The turning motion for a robot's tool flange passes through a short shaft in the wrist, from a belt pulley to a bevel wheel.

All positions are distances from the wrist centre along the shaft.
- Bevel wheel: bore Ø8, from 7.1 to 20 mm, held by an M3 set screw at 16 mm. The shaft must not stand out of its inner face.
- Two ball bearings, 8 × 19 × 6, at 20 to 26 and 38.5 to 44.5 mm. Their inner rings must sit tight.
- A rubber lip seal runs on the shaft between 30 and 37 mm.
- Pulley: bore Ø8, from 44.5 to 57.7 mm, with an M4 set screw at 51.25 mm. A cover lies at 59.4 mm.
- Torque: 1.2 N m at peak, reversing. Speed about 3100 rpm.
- Wheel and pulley must slide on by hand and come off for service.
- Quantity: 300 a year.

Tight bearings and hand-fitted hubs on one nominal 8 mm diameter mean the shaft needs two sizes. The middle, from 20 to 44.5 mm, is 8.005 mm for the bearings' press fit, and the seal's lip runs on it too. Both ends are 7.97 mm, so wheel and pulley slip on, and each bearing passes freely until it reaches its seat.

The shaft runs from 7.5 to 57.5 mm, 50 mm in all, which keeps it just inside the wheel and the pulley. Each end has a milled flat 12 mm long and 0.8 mm deep. The set screws bear on these, so the burrs they raise don't lock the hubs on.

At 1.2 N m the torsion is about 12 MPa in the full round and under 20 at the flats. Strength is no issue. I choose 42CrMo4 because it can be hardened: as bar, at about 30 HRC, it is too soft for the seal's lip, which needs at least 45. The shaft is turned from bar, with chamfered ends to lead the hubs on. Its middle is then induction-hardened to 50 to 55 HRC and plunge-ground to between 8.001 and 8.007 mm. Turning alone can't hold the press fit, and its spiral marks would pump grease past the lip.

The model, in build123d:

```python
"""Bevel shaft: axis 6 in the tables below, where axis 5 is another shaft of the wrist. The model's z counts from the shaft's inner end, 7.5 mm from the wrist centre."""

import math
from typing import NamedTuple
from build123d import *

PITCH = {3: 0.5, 4: 0.7, 5: 0.8, 6: 1, 8: 1.25, 10: 1.5, 14: 2, 32: 1.5}
TAP_DRILL = {3: 2.5, 4: 3.3, 5: 4.2, 6: 5, 8: 6.8, 10: 8.5, 14: 12, 32: 30.5}
DRILL_POINT = 140
LEAD_IN = 0.5


class Holes(NamedTuple):
    """Like holes in one face. The face's z looks at the drill."""

    face: Plane
    spots: list
    d: float
    deep: float
    kind: str = "plain"  # or "tapped", "reamed"
    through: bool = False
    head: tuple = ()  # counterbore or spot face: diameter, depth
    sink: float = 0  # diameter of a countersink
    above: float = 0  # how far the casting stands over the face
    chip_room: float = 3  # pitches that a blind tapped hole is drilled past the tap's tip


def facing(way, origin=(0, 0, 0)):
    """A face that looks along an axis; its own x is the product's x, or y on faces that look along x."""
    z = {"X": (1, 0, 0), "Y": (0, 1, 0), "Z": (0, 0, 1)}[way[1]]
    return Plane(origin, x_dir=(0, 1, 0) if way[1] == "X" else (1, 0, 0), z_dir=Vector(z) * (1 if way[0] == "+" else -1))


SMALL_SHAFT, SHAFT_FLAT = 8, 0.8
TILT = dict(rim_d=79, pilot_d=62, hub_d=56, bolt_circle=71, bolts=8, hub_circle=42, hub_bolts=6, pilot_from=13, rim_from=24, rim_to=36, ratio=80)
TILT_BEARING = (6, 19, 6)
TILT_BEARING_AT = 6.8
BEARING_SLIDE = 0.02


def turned(profile):
    """The solid that a profile of (radius, z) sweeps about z."""
    return Solid.revolve(Face(Wire.make_polygon([(r, 0, z) for r, z in profile])), 360, Axis.Z)


def block(x0, x1, y0, y1, z0, z1):
    return Solid.make_box(x1 - x0, y1 - y0, z1 - z0, Plane((x0, y0, z0)))


def drilled_depth(holes):
    """To the end of the full diameter; a blind hole goes on past its tap or reamer."""
    blind = not holes.through
    return holes.deep + blind * {"tapped": holes.chip_room * PITCH.get(holes.d, 0), "reamed": 1.5}.get(holes.kind, 0)


def drill_d(holes):
    return {"tapped": TAP_DRILL.get(holes.d), "reamed": round(holes.d - 0.2, 1)}.get(holes.kind, holes.d)


def hole_shape(holes):
    r, top = holes.d / 2, holes.above + 0.01
    if holes.head:
        mouth = [(holes.head[0] / 2, top), (holes.head[0] / 2, -holes.head[1]), (r, -holes.head[1])]
    elif holes.sink:
        mouth = [(holes.sink / 2 + top, top), (r, r - holes.sink / 2)]
    else:
        mouth = [(r, top)]
    if holes.through:
        end = [(r, -holes.deep - 0.01), (0, -holes.deep - 0.01)]
    else:
        core, deep = drill_d(holes) / 2, drilled_depth(holes)
        end = [(r, -holes.deep), *([(core, -holes.deep), (core, -deep)] if core < r else []), (0, -deep - core / math.tan(math.radians(DRILL_POINT / 2)))]
    return turned([(0, top), *mouth, *end])


def drill(*groups):
    """Cuts groups of holes from the part that is being built."""
    add([holes.face * Pos(spot) * shape for holes in groups for shape in [hole_shape(holes)] for spot in holes.spots], mode=Mode.SUBTRACT)


WRIST_SHAFTS = {5: (TILT_BEARING_AT + 0.5, 57.5), 6: (7.5, 57.5)}  # from and to, off the wrist centre
INNER_FLATS = {5: (TILT["pilot_from"] + 1, 30), 6: (7.5, 19.5)}
TILT_COLLAR = (11, TILT["rim_to"], 37.5)  # only on the shaft of axis 5: diameter, from, to
TILT_SHAFT_HOLE = Holes(facing("-Z"), [(0, 0)], 3, 8, "tapped")
OUTER_FLAT, SHAFT_PLAY, JOURNAL_OVER = 12, 0.03, 0.005  # the ends slip into their hubs, the bearings are pressed onto a ground journal (k5)


def flat(d, z0, z1):
    """What a flat at +x takes off a shaft."""
    return block(d / 2 - SHAFT_FLAT, d, -d, d, z0, z1)


def shaft_profile(axis):
    """Outside of a wrist shaft as (radius, z), from its inner end."""
    (start, end), (step, flat_end), (collar_d, collar_from, collar_to) = WRIST_SHAFTS[axis], INNER_FLATS[axis], TILT_COLLAR
    r, journal, tip, c = (SMALL_SHAFT - SHAFT_PLAY) / 2, (SMALL_SHAFT + JOURNAL_OVER) / 2, (TILT_BEARING[0] - BEARING_SLIDE) / 2, LEAD_IN
    if axis == 5:
        inner = [(tip - c, start), (tip, start + c), (tip, step), (r - c, step), (r, step + c), (r, collar_from), (collar_d / 2, collar_from), (collar_d / 2, collar_to), (journal, collar_to)]
    else:
        inner = [(r - c, start), (r, start + c), (r, flat_end), (journal, flat_end + c)]
    return [(r, z - start) for r, z in [*inner, (journal, end - OUTER_FLAT - 1), (r, end - OUTER_FLAT - c), (r, end - c), (r - c, end)]]


def shaft_flats(axis):
    """The shoulder and the open end of each flat, from the shaft's inner end."""
    start, end = WRIST_SHAFTS[axis]
    return {"inner flat": [z - start for z in INNER_FLATS[axis][::-1]], "outer flat": [end - start - OUTER_FLAT, end - start]}


axis = 6

start, end = WRIST_SHAFTS[axis]
with BuildPart() as shaft:
    with BuildSketch(Plane.XZ):
        Polygon((0, 0), *shaft_profile(axis), (0, end - start), align=None)
    revolve(axis=Axis.Z)
    add([flat(SMALL_SHAFT, *sorted(ends)) for ends in shaft_flats(axis).values()], mode=Mode.SUBTRACT)
    if axis == 5:
        drill(TILT_SHAFT_HOLE)

result = shaft.part
```
